A fuse block with a battery isolator has to stand upright on a robot's base plate, facing a service window in the side wall. Design what holds it.

Take the plane of the block's back and the top of the base plate as datum. The block is 264 long, 78 high and weighs 1.3 kg; its middle is 94 above the plate. It has M4 threads in its back on a rectangle 190 long and 54 high, round that middle. The chassis wall's inner face is 52 mm in front of the datum plane, and the block fills much of that space. The base plate has M4 threads 17 mm behind the plane, 88 to each side of the middle. They are screwed from above with the block already mounted.

A technician may push the isolator's knob with 50 N, 83 above the plate. It is dry inside. Quantity: 400 a year.

One angle does the job: 4 mm aluminium 5052 sheet, laser cut, bent once and tumbled to take off the burrs. The foot turns backward, away from the block. On the other side its screws would lie under the block, out of a driver's reach.

The upright is 133 high and ends level with the block's top. At 216 long it reaches 13 mm past the block's screws and leaves the block's ends free.

The 50 N push makes 4.2 N m at the foot. Over 216 × 4 mm that is 7 MPa, so the sheet has ample strength. The foot tips about its rear edge, 28 mm back and 11 behind the screws, which puts about 190 N on each of the two M4 screws. All holes are 4.5 mm, which gives the screws 0.25 mm of play all round.

The model, in OpenSCAD:

```openscad
// Fuse bracket.

$fn = 96;

BASE_Z = 155;
BASE_T = 8;
FUSE_Z = 257;
FUSE_H = 78;
FUSE_SCREWS = [190, 54];
FUSE_BRACKET_L = 216;
FUSE_FOOT = 28;
FUSE_FOOT_HOLES = [[-17, -88], [-17, 88]];
LUG_T = 4;

BASE_TOP = BASE_Z + BASE_T;

high = FUSE_Z - BASE_TOP;
top = high + FUSE_H / 2;
bend_r = LUG_T;  // inside radius of the fold
screw_r = 2.25;
eps = 0.1;

function arc(centre, r, from, to, steps = $fn / 4) =
    [for (i = [0:steps])
        let (a = from + (to - from) * i / steps)
        centre + r * [cos(a), sin(a)]];

// The section of the folded sheet, foot along -x and wall along y.
module section() {
    centre = [-LUG_T - bend_r, LUG_T + bend_r];
    polygon(concat(
        [[-FUSE_FOOT, 0]],
        arc(centre, bend_r + LUG_T, -90, 0),
        [[0, top], [-LUG_T, top]],
        arc(centre, bend_r, 0, -90),
        [[-FUSE_FOOT, LUG_T]]
    ));
}

module screw_hole() {
    translate([0, 0, -eps])
        cylinder(r = screw_r, h = LUG_T + 2 * eps);
}

difference() {
    rotate([90, 0, 0])
        linear_extrude(height = FUSE_BRACKET_L, center = true)
            section();

    // foot holes
    for (p = FUSE_FOOT_HOLES)
        translate([p[0], p[1], 0])
            screw_hole();

    // fuse screws
    for (x = [-1, 1], y = [-1, 1])
        translate([-LUG_T, x * FUSE_SCREWS[0] / 2, high + y * FUSE_SCREWS[1] / 2])
            rotate([0, 90, 0])
                screw_hole();
}
```
